A drone's GPS puck stands on a thin mast above the frame. Please design the socket at the mast's foot. We need 2,000 a year.

Heights are from the frame's top plate, in mm, on the mast's axis.
- The mast is a carbon rod, 4 across, from z = 12 to 152. It stays in the socket for good.
- The socket stands on a flat aluminium foot whose upper face is at z = 2. Foot and plate, 4 thick together, have a 3.2 hole on the axis that can be reached from below.
- Two screw heads on the foot come within 10.6 of the axis.

A hand may push the puck sideways with 5 N at z = 160. The socket should come off without harm to the mast. It lives outdoors.

The push gives 5 N × 158 mm = 0.79 N m at the foot, so the socket needs a firm flat base and a good hold on the rod. Turned 6061-T6 gives both without a tool to pay for.

It is 9 mm across and 20 mm high, well clear of the screw heads. The top is bored 4.1 mm wide and 10 mm deep. The rod is bonded in there with 0.05 mm a side for adhesive, and its end lands at z = 12.

From below, an M3 thread 5.5 mm deep takes a screw through plate and foot, so the mast comes off with its socket on. About the base's edge, 4 mm from the axis after the 0.5 mm chamfer, the push pulls on that screw with some 200 N, which M3 bears easily. The tapping hole ends 2.5 mm below the rod's bore.

The model, in CadQuery:

```python
"""Mast stub. Here z = 0 is its base, which stands on the foot, 2 mm above the top plate."""

import cadquery as cq

MAST_D = 4
STUB_D, STUB_H, STUB_BORE, STUB_THREAD, STUB_CHAMFER = 9, 20, 10, 5.5, 0.5
MAST_BORE = MAST_D + 0.1

stub = (
    cq.Workplane("XY")
    .circle(STUB_D / 2)
    .extrude(STUB_H)
    .edges("%CIRCLE")
    .chamfer(STUB_CHAMFER)
    .faces(">Z")
    .workplane(origin=(0, 0, 0))
    .hole(MAST_BORE, STUB_BORE)
    # M3 from under the plate
    .faces("<Z")
    .workplane(origin=(0, 0, 0))
    .hole(3, STUB_THREAD)
    .faces("<Z")
    .workplane(origin=(0, 0, 0))
    .hole(2.5, STUB_THREAD + 2)
)

result = stub
```
